This plate closes one side of a robot's upper arm and carries one of the elbow's two bearings. Datum: the shoulder axis on the arm's outer face; z runs up the arm, x forward.

- Elbow bearing 8 x 16 x 5, axis at z 110, load about 20 N. A cap 44 mm across closes it from outside with seven M3 on a 29.4 mm circle.
- At the foot, a belt pulley's 38 mm boss bolts on through the plate: four M3 at x ±10, z ±8.5, and two 4 mm dowels at x ±15, z 0. These take up to 4.2 N m into the arm. A 10 mm axle passes through.
- Two M3 screws come from inside the arm at x ±8, z 67.5.
- A motor lies behind an opening of x ±21.6, z 15 to 62.2; at the opening's rear edge the arm has a sill only up to z 29.5. The motor's rear end is 5 mm inside, and it runs warm.
- The pulley's rim turns with the arm, 11.5 mm outside.

Fifty a year.

The plate needs a bearing seat, thread inserts and a shaped inner side, at 50 a year: a PETG print, outer face down, with support under the spigot where it stands 7.4 mm out over the strip's edges. The seat is bored and the dowel holes are reamed afterwards.

It is 5.4 mm thick, so the 5 mm bearing fits wholly inside and is pressed home against the cap. A 28 mm strip joins a 44 mm head, matching the cap, to a 38 mm foot, matching the pulley's boss. The head stands 42.5 mm beyond the upper screws; 20 N there bends the strip with about 1.6 MPa, at these screws' insert holes.

The dowels go right through in 4.02 mm holes, so the pulley's torque, 4.2 / 0.03 = 140 N a dowel, passes into the arm and the screws only clamp. The axle has 0.1 mm clearance a side, because the arm locates it.

A 2.5 mm spigot enters the motor's opening with 0.2 mm play, and guides the plate in. The dowels, with 0.02 mm, place it, so the two upper screws are tightened only once the dowels are in. Two slots of 25.4 x 5.2 mm let warm air out, and so does the opening's rear edge, where the plate leaves 7.6 mm uncovered above z 29.5.

The part in FreeCAD (millimetres):

```python
"""Side plate. Closes the near side, and carries the near elbow bearing. Its spigot enters the motor's room.

The origin lies on the shoulder axis, 23.5 mm inside the arm's outer face; the plate reaches from that face, y -23.5, out to y -28.9.
"""

import math
import FreeCAD as App
import Part
from FreeCAD import Vector

UPPER_ARM = 110  # J2 to J3
PLAY = 0.2  # between printed pieces, a side
LEAD_IN = 0.5  # chamfer at the mouth of a seat
PRESS = 0.06
FIT = 0.02  # a reamed hole is so much over a pin that slides in it, and so much under one that is pressed in
CLEAR = {3: 3.4}  # clearance holes, ISO 273 medium
DOWEL_EDGE = 0.3
INSERT_D = 4  # M3 heat-set insert
BEARINGS = {"688": (8, 16, 5, 10.6)}  # bore, outside, width, over the inner ring
NEMA17_SIDE = 42.3
GT2_PITCH = 2
TAKE_UP = 1.5  # how far a motor slides past its drawn place, to tighten its belt


def belt_centres(pitch, teeth, pinion_teeth, loop):
    """Distance between a pulley and its pinion, with an endless belt that is taut round both."""
    r1, r2 = (n * pitch / (2 * math.pi) for n in (teeth, pinion_teeth))
    centres = loop * pitch / 2
    for _ in range(40):
        lean = math.asin((r1 - r2) / centres)
        length = 2 * centres * math.cos(lean) + r1 * (math.pi + 2 * lean) + r2 * (math.pi - 2 * lean)
        centres -= (length - loop * pitch) / 2
    return centres


NEAR_Y = -23.5
NEAR_SILL = 29.5
ELBOW_MOTOR_Z = UPPER_ARM - belt_centres(GT2_PITCH, 96, 20, 134)
ELBOW_TRAVEL = 2.5
MOTOR_ROOM = NEMA17_SIDE / 2 + 0.45
SIDE_T, SIDE_HALF, SIDE_FOOT_R, SIDE_SPIGOT = 5.4, 14, 19, 2.5
SIDE_Y = NEAR_Y - SIDE_T
VENT_Z, VENT_L, VENT_W = (45.5, 53.3), 25.4, 5.2
DISC_D = 44
DISC_HOLES = 7
DISC_HOLE_R = 14.7
SHOULDER_AXLE_D = 10
PULLEY_DOWEL_D = 4
Y = Vector(0, 1, 0)


def polar(r, degrees, centre=(0, 0)):
    return centre[0] + r * math.cos(math.radians(degrees)), centre[1] + r * math.sin(math.radians(degrees))


def circle_of(count, r, start, centre=(0, 0)):
    return [polar(r, start + k * 360 / count, centre) for k in range(count)]


def holes(points, at, out, d, depth, lead_in=0):
    """Cutters that go in from the face at y = at, which looks along out; points are in x and z."""
    cutters = []
    for x, z in points:
        mouth = Vector(x, at, z)
        cutters.append(Part.makeCylinder(d / 2, depth, mouth, -out))
        if lead_in:
            cutters.append(Part.makeCone(d / 2 + lead_in, d / 2, lead_in, mouth, -out))
    return cutters


def prism(edges, depth):
    """Extrudes a closed profile toward -y."""
    return Part.Face(Part.Wire(edges)).extrude(Y * -depth)


J3 = (0, UPPER_ARM)
ROOM_Z = (ELBOW_MOTOR_Z - MOTOR_ROOM - TAKE_UP, ELBOW_MOTOR_Z + MOTOR_ROOM + ELBOW_TRAVEL)

room, z0, z1 = MOTOR_ROOM - PLAY, ROOM_Z[0] + PLAY, ROOM_Z[1] - PLAY

# a straight bar between the round foot and the round head
foot_z = math.sqrt(SIDE_FOOT_R ** 2 - SIDE_HALF ** 2)
head_z = UPPER_ARM - math.sqrt((DISC_D / 2) ** 2 - SIDE_HALF ** 2)
a = Vector(-SIDE_HALF, NEAR_Y, foot_z)
b = Vector(SIDE_HALF, NEAR_Y, foot_z)
c = Vector(SIDE_HALF, NEAR_Y, head_z)
d = Vector(-SIDE_HALF, NEAR_Y, head_z)
plate = prism([
    Part.Arc(a, Vector(0, NEAR_Y, -SIDE_FOOT_R), b).toShape(),
    Part.LineSegment(b, c).toShape(),
    Part.Arc(c, Vector(0, NEAR_Y, UPPER_ARM + DISC_D / 2), d).toShape(),
    Part.LineSegment(d, a).toShape(),
], SIDE_T)

# spigot
spigot_y = NEAR_Y + SIDE_SPIGOT
corners = [(-room, z0), (room, z0), (room, z1), (SIDE_HALF - 4, z1), (SIDE_HALF - 4, NEAR_SILL), (-room, NEAR_SILL)]
outline = Part.makePolygon([Vector(x, spigot_y, z) for x, z in corners + corners[:1]])
plate = plate.fuse(prism(outline.Edges, SIDE_SPIGOT)).removeSplitter()

cutters = []

# vents
half, r = (VENT_L - VENT_W) / 2, VENT_W / 2
for z in VENT_Z:
    a = Vector(-half, spigot_y, z - r)
    b = Vector(half, spigot_y, z - r)
    c = Vector(half, spigot_y, z + r)
    d = Vector(-half, spigot_y, z + r)
    cutters.append(prism([
        Part.LineSegment(a, b).toShape(),
        Part.Arc(b, Vector(half + r, spigot_y, z), c).toShape(),
        Part.LineSegment(c, d).toShape(),
        Part.Arc(d, Vector(-half - r, spigot_y, z), a).toShape(),
    ], SIDE_SPIGOT + SIDE_T))

# shoulder axle, and the pulley's screws and dowels
cutters += holes([(0, 0)], SIDE_Y, -Y, SHOULDER_AXLE_D + PLAY, SIDE_T, LEAD_IN)
cutters += holes([(i * 10, j * 8.5) for i in (-1, 1) for j in (-1, 1)], SIDE_Y, -Y, CLEAR[3], SIDE_T)
cutters += holes([(-15, 0), (15, 0)], SIDE_Y, -Y, PULLEY_DOWEL_D + FIT, SIDE_T, DOWEL_EDGE)

cutters += holes([J3], NEAR_Y, Y, BEARINGS["688"][1] - PRESS, SIDE_T, LEAD_IN)  # the bearing is pressed home against the disc

# inserts for the disc and for the side plate's own screws
cutters += holes(circle_of(DISC_HOLES, DISC_HOLE_R, 90, J3), SIDE_Y, -Y, INSERT_D, SIDE_T)
cutters += holes([(-8, 67.5), (8, 67.5)], NEAR_Y, Y, INSERT_D, SIDE_T - 0.9)

for cutter in cutters:
    plate = plate.cut(cutter)

result = plate.removeSplitter()
Part.show(result)
```
